Hips and ankles of a small biped each need a link between a roll servo and a pitch servo whose axes cross at right angles, 59.5 mm apart; one shape should serve all four joints, 80 pieces a year. From each fork's middle plane, which lies 15.2 mm above the servo's bottom, the 25-tooth spline ends at 27.7 mm on one side, where a single-arm horn lies on it (28.3 long, 2.5 thick, 6 mm head radius, 6.4 wide at the tip, screws at 14 and 20, with an 8.8 mm hub that reaches back to 24.2), and on the other side the pivot face is at 20.8 and an 8.8 mm bush has the underside of its 11 mm flange at 28; horn and bush go in from outside, either way round. Bodies sweep 22.9 mm round the roll axis and 21.2 round the pitch axis, a foot's flat top 12 mm from the roll axis and reaching 41 to one side tilts 25 degrees towards the link, landings bring 60 N, and a stalled servo up to 2.35 N m.

Two forks back to back do this, printed in PLA as one piece. Spline and pivot face span 48.5 mm, so a 49 mm opening lets the fork pass the spline and then shift 3.4 mm onto it.

The arms are 8 mm thick. The horn's pocket takes 4.8 and leaves 3.2 under it. Every arm has both a horn pocket and a flange pocket, so the piece fits any corner. A printed pocket is too rough to fit a horn closely, so it is 0.3 mm clear all round and six ribs bite 0.25 mm into the horn.

The bars start 25 mm from the roll axis and end 22.5 from the pitch axis, clear of both sweeps. The pitch bar's corners are rounded by 3.5 mm; a square corner would hit the tilted foot. Rounded by 2.5 mm they would clear it by only 30 x (cos 25 - sin 25) - 12 - 2.5 = 0.01 mm at 25 degrees, less than the scatter of a print, so the foot could rub just short of its limit. At 3.5 mm they clear it by 31 x cos 25 - 29 x sin 25 - 12 - 3.5 = 0.3 mm.

60 N midway between the roll arms gives 855 / 283 = 3 MPa in their bar, low even across the layers. The bores are reamed in line.

The model, in FreeCAD:

```python
"""Cross."""

import math
import FreeCAD as App
import Part
from FreeCAD import Vector

LEAD_IN, EDGE = 0.4, 0.8  # chamfers at the mouths of seats, and on outer edges
SPLINE_TOP = 42.9
HORN_R = 6
HORN_TIP = 3.2
HORN_T = 2.5
HORN_Z = SPLINE_TOP
HORN_PLAY, RIB_BITE, RIB_RAMP = 0.3, 0.25, 0.8
RIB_PLACES, RIB_ANGLE = (2.5, 6), 135  # on each flank, from the tip; on each side of the head
LONG_HORN, LONG_HORN_HOLES = 28.3, (14, 20)
PILOT = {1.7: 1.3, 2: 1.6, 2.2: 1.7, 2.9: 2.3, 3: 2.3}
FORK_MID, FORK_IN, FORK_OUT = 15.2, 24.5, 32.5  # FORK_MID: above the servo's bottom
HORN_POCKET, FLANGE_POCKET = FORK_MID + FORK_OUT - HORN_Z, 5.2
BORE_D = 9
BUSH_FLANGE_D = 11
FLANGE_POCKET_D = BUSH_FLANGE_D + 0.8  # its roof is printed on support
CROSS = 59.5
ROLL_W, ROLL_END, ROLL_R, ROLL_BAR = 21, 10, 8, (25, 34)
PITCH_W, PITCH_END, PITCH_R, PITCH_BAR = 19, 12.5, 7, (27.5, 37)
FORK_CORNER = 3.5  # clears the tilted foot by 0.3


def near(a, b):
    return abs(a - b) < 1e-4


def block(x0, x1, y0, y1, z0, z1):
    """A block between limits."""
    return Part.makeBox(x1 - x0, y1 - y0, z1 - z0, Vector(x0, y0, z0))


def hole(x, d, depth):
    """A hole down from z = 0."""
    return Part.makeCylinder(d / 2, depth, Vector(x, 0, -depth))


def prism(points, direction):
    return Part.Face(Part.makePolygon(points + points[:1])).extrude(direction)


def horn_slope(length):
    return math.asin((HORN_R - HORN_TIP) / length)


def horn_outline(length, grow=0, z=0):
    """A single-arm horn along +x."""
    slope = horn_slope(length)
    head, corner = HORN_R + grow, 1.2 + grow
    # centre of the rounded corner at the tip
    cx = length + grow - corner
    cy = (head - corner - cx * math.sin(slope)) / math.cos(slope)
    middle = (math.pi / 2 - slope) / 2

    def points(side):
        return [
            Vector(head * math.sin(slope), side * head * math.cos(slope), z),
            Vector(cx + corner * math.sin(slope), side * (cy + corner * math.cos(slope)), z),
            Vector(cx + corner * math.cos(middle), side * (cy + corner * math.sin(middle)), z),
            Vector(cx + corner, side * cy, z),
        ]

    a, b = points(-1), points(1)
    return Part.Wire([
        Part.LineSegment(a[0], a[1]).toShape(),
        Part.Arc(a[1], a[2], a[3]).toShape(),
        Part.LineSegment(a[3], b[3]).toShape(),
        Part.Arc(b[3], b[2], b[1]).toShape(),
        Part.LineSegment(b[1], b[0]).toShape(),
        Part.Arc(b[0], Vector(-head, 0, z), a[0]).toShape(),
    ])


def crush_ribs(length):
    """Ridges of 90 degrees round a horn's pocket, whose floor is z = 0; each starts with a ramp."""
    high = HORN_PLAY + RIB_BITE
    profile = [(0, 0), (0, HORN_T + RIB_RAMP), (-high, HORN_T - RIB_RAMP), (-high, 0)]
    ramp = prism([Vector(-high, y, z) for y, z in profile], Vector(2 * high, 0, 0))
    ridge = prism([Vector(-high, 0, 0), Vector(0, -high, 0), Vector(high, 0, 0)], Vector(0, 0, HORN_POCKET))
    rib = ramp.common(ridge)
    origin, axis = Vector(0, 0, 0), Vector(0, 0, 1)
    opposite = rib.rotated(origin, axis, 180)
    wall = HORN_R + HORN_PLAY
    flank = -math.degrees(horn_slope(length))
    places = [(length - back, flank) for back in RIB_PLACES] + [(0, RIB_ANGLE - 90)]
    ribs = []
    for x, angle in places:
        ribs.append(rib.translated(Vector(x, wall, 0)).rotated(origin, axis, angle))
        ribs.append(opposite.translated(Vector(x, -wall, 0)).rotated(origin, axis, -angle))
    return ribs


def fork_seat(part, origin, x_dir, z_dir, length, screws):
    """Bore, flange pocket and horn pocket in one arm of a fork; origin: on the arm's outside, with x toward the horn's tip."""
    thickness = FORK_OUT - FORK_IN
    face = App.Placement(origin, App.Rotation(x_dir, z_dir.cross(x_dir), z_dir, "ZXY")).toMatrix()
    cuts = [
        hole(0, FLANGE_POCKET_D, FLANGE_POCKET),
        hole(0, BORE_D, thickness),
        Part.makeCone(BORE_D / 2, BORE_D / 2 + LEAD_IN, LEAD_IN, Vector(0, 0, -FLANGE_POCKET - LEAD_IN)),
        Part.Face(horn_outline(length, HORN_PLAY)).extrude(Vector(0, 0, -HORN_POCKET)),
        Part.makeLoft([horn_outline(length, HORN_PLAY + LEAD_IN), horn_outline(length, HORN_PLAY, -2 * LEAD_IN)], True),
    ]
    cuts += [hole(r, PILOT[1.7], thickness) for r in screws]
    for tool in cuts:
        part = part.cut(tool.transformed(face))
    ribs = [rib.translated(Vector(0, 0, -HORN_POCKET)).transformed(face) for rib in crush_ribs(length)]
    return part.fuse(ribs).removeSplitter()


def make_cross():
    """Two forks back to back, for hips and ankles alike. The roll axis is y; the pitch axis lies along x, below it."""
    roll = block(-ROLL_W / 2, ROLL_W / 2, -FORK_OUT, FORK_OUT, -ROLL_BAR[1], ROLL_END)
    roll = roll.makeFillet(ROLL_R, [e for e in roll.Edges if near(e.CenterOfMass.y, 0) and near(e.CenterOfMass.z, ROLL_END)])
    roll = roll.cut(block(-ROLL_W, ROLL_W, -FORK_IN, FORK_IN, -ROLL_BAR[0], ROLL_END))
    roll = roll.makeChamfer(EDGE, [e for e in roll.Edges if near(abs(e.CenterOfMass.y), FORK_OUT)])
    roll = roll.makeChamfer(LEAD_IN, [e for e in roll.Edges if near(abs(e.CenterOfMass.y), FORK_IN) and e.CenterOfMass.z > 0])

    bottom = -CROSS - PITCH_END
    pitch = block(-FORK_OUT, FORK_OUT, -PITCH_W / 2, PITCH_W / 2, bottom, -PITCH_BAR[0])
    pitch = pitch.makeFillet(PITCH_R, [e for e in pitch.Edges if near(e.CenterOfMass.x, 0) and near(e.CenterOfMass.z, bottom)])
    pitch = pitch.cut(block(-FORK_IN, FORK_IN, -PITCH_W, PITCH_W, bottom, -PITCH_BAR[1]))
    pitch = pitch.makeChamfer(EDGE, [e for e in pitch.Edges if near(abs(e.CenterOfMass.x), FORK_OUT) and e.CenterOfMass.z < -PITCH_BAR[1]])
    pitch = pitch.makeChamfer(LEAD_IN, [e for e in pitch.Edges if near(abs(e.CenterOfMass.x), FORK_IN) and e.CenterOfMass.z < -CROSS])
    pitch = pitch.makeFillet(FORK_CORNER, [e for e in pitch.Edges if near(abs(e.CenterOfMass.x), FORK_OUT) and near(e.CenterOfMass.z, -PITCH_BAR[0])])

    cross = roll.fuse(pitch).removeSplitter()
    for s in (-1, 1):
        cross = fork_seat(cross, Vector(0, s * FORK_OUT, 0), Vector(0, 0, -1), Vector(0, s, 0), LONG_HORN, LONG_HORN_HOLES)
        cross = fork_seat(cross, Vector(s * FORK_OUT, 0, -CROSS), Vector(0, 0, 1), Vector(s, 0, 0), LONG_HORN, LONG_HORN_HOLES)
    return cross


result = make_cross()
Part.show(result)
```
